We need the cylinder liner for a 1.86 cc two-stroke glow engine that turns at 28,000 rpm, 3,000 a year. It slides into a 16 mm bore in an aluminium crankcase and is clamped at the deck by the head, whose screws leave 18.4 mm clear. Depths are from the deck. The ringless piston, A356 aluminium and 13.49 mm across, moves its crown from 0.5 to 13.5 mm. The 10 mm exhaust outlet is centred at 11.5 mm. Three 10 mm transfer passages start at 11 mm, centred 5 mm off the axis: one opposite the exhaust and one on each side. The rod's big end sweeps up to 27.4 mm. A 1 mm pin stands 1.2 mm above the deck, 9 mm from the axis opposite the exhaust. The head runs at about 120 °C.

Without rings, the seal is the fit alone, so the liner must grow with the piston. Steel, at 12 ppm/K against the piston's 21.5, would close a 0.01 mm gap within 100 K. Brass C360 grows 20.5. A hotter piston can still close it, so the fit needs running tests.

The bore is ground, hard chromed 0.01 mm thick and lapped. It finishes at 13.50 mm at the top and widens to 13.56 at the ports, where sealing matters less and friction more.

A 20 mm disc cutter opens the exhaust from 9.5 to 13.5 mm deep. Two transfer slots, 5 x 2.5 mm, open 1.5 mm later, after the pressure has dropped. They aim 30 degrees away from the exhaust, and a third aims 45 degrees upward, to keep fresh charge in the cylinder.

An 18 x 1.5 mm flange takes the clamping, and a 1.5 mm notch over the pin fixes the ports' direction. The foot ends 24 mm down, clear of the rod.

The model, in OpenSCAD:

```openscad
// Sleeve. z runs up from the crank's axis, which lies 38 below the deck; the exhaust is toward +y.

$fn = 96;
eps = 0.01;

SIDES = [1, -1];
BORE = 13.5;
CHROME = 0.01;
BORE_TAPER = 0.06;
KEY_AT = [0, -9];
KEY_NOTCH = 1.5;
SLEEVE_D = 16;
SLEEVE_FOOT = 14;
DECK = 38;
FLANGE_T = 1.5;
PORT_Z = 24.5;
EXHAUST_H = 4;
TRANSFER_H = 2.5;
PORT_CUTTER = 20;
PORT_REACH = 15;
// Schnuerle porting
TRANSFER_W = 5;
TRANSFER_AIM = 30;
TRANSFER_OFFSET = 3;
BOOST_AIM = 45;
PORT_DEPTH = 7;
// before 0.01 of chrome
SLEEVE_OUT = [
    [15.2, SLEEVE_FOOT],
    [SLEEVE_D - 0.04, SLEEVE_FOOT + 0.5],
    [SLEEVE_D - 0.04, DECK],
    [18, DECK],
    [18, DECK + FLANGE_T]
];
// the bore narrows above the ports, so that the ringless piston seals at the top
SLEEVE_BORE = [
    [BORE + 2 * CHROME + BORE_TAPER, SLEEVE_FOOT + 0.6],
    [BORE + 2 * CHROME + BORE_TAPER, PORT_Z + EXHAUST_H],
    [BORE + 2 * CHROME, DECK - 2],
    [BORE + 2 * CHROME, DECK + FLANGE_T]
];
SLEEVE_IN = concat([[BORE + 0.8, SLEEVE_FOOT]], SLEEVE_BORE);

function polar(r, angle, centre = [0, 0]) = centre + r * [cos(angle), sin(angle)];

// Revolves two rising lists of [diameter, z] about z.
module turned(outside, inside) {
    points = concat(outside, [for (i = [len(inside) - 1 : -1 : 0]) inside[i]]);
    rotate_extrude()
        polygon([for (p = points) [p[0] / 2, p[1]]]);
}

// One port, cut down from its mouth at z = 0.
module port() {
    translate([0, 0, -PORT_DEPTH])
        linear_extrude(PORT_DEPTH)
            hull()
                for (s = SIDES)
                    translate([s * (TRANSFER_W - TRANSFER_H) / 2, 0])
                        circle(d = TRANSFER_H);
}

// Two ports aim away from the exhaust, the third up the wall that faces it.
module transfer_ports() {
    mouth = polar(-TRANSFER_OFFSET, 90 + TRANSFER_AIM, polar(9.5, TRANSFER_AIM));
    for (s = SIDES)
        translate([s * mouth[0], mouth[1], PORT_Z + TRANSFER_H / 2])
            rotate([90, 0, s * (90 + TRANSFER_AIM)])
                port();

    translate([0, -BORE / 2, PORT_Z + 0.6])
        rotate([90 + BOOST_AIM, 0, 0])
            translate([0, 0, 4.5])
                port();
}

module sleeve() {
    difference() {
        turned(SLEEVE_OUT, SLEEVE_IN);

        // exhaust
        translate([0, PORT_REACH, PORT_Z])
            cylinder(d = PORT_CUTTER, h = EXHAUST_H);

        transfer_ports();

        // key notch in the flange
        translate([KEY_AT[0], KEY_AT[1], DECK - eps])
            cylinder(d = KEY_NOTCH, h = FLANGE_T + 2 * eps);
    }
}

sleeve();
```
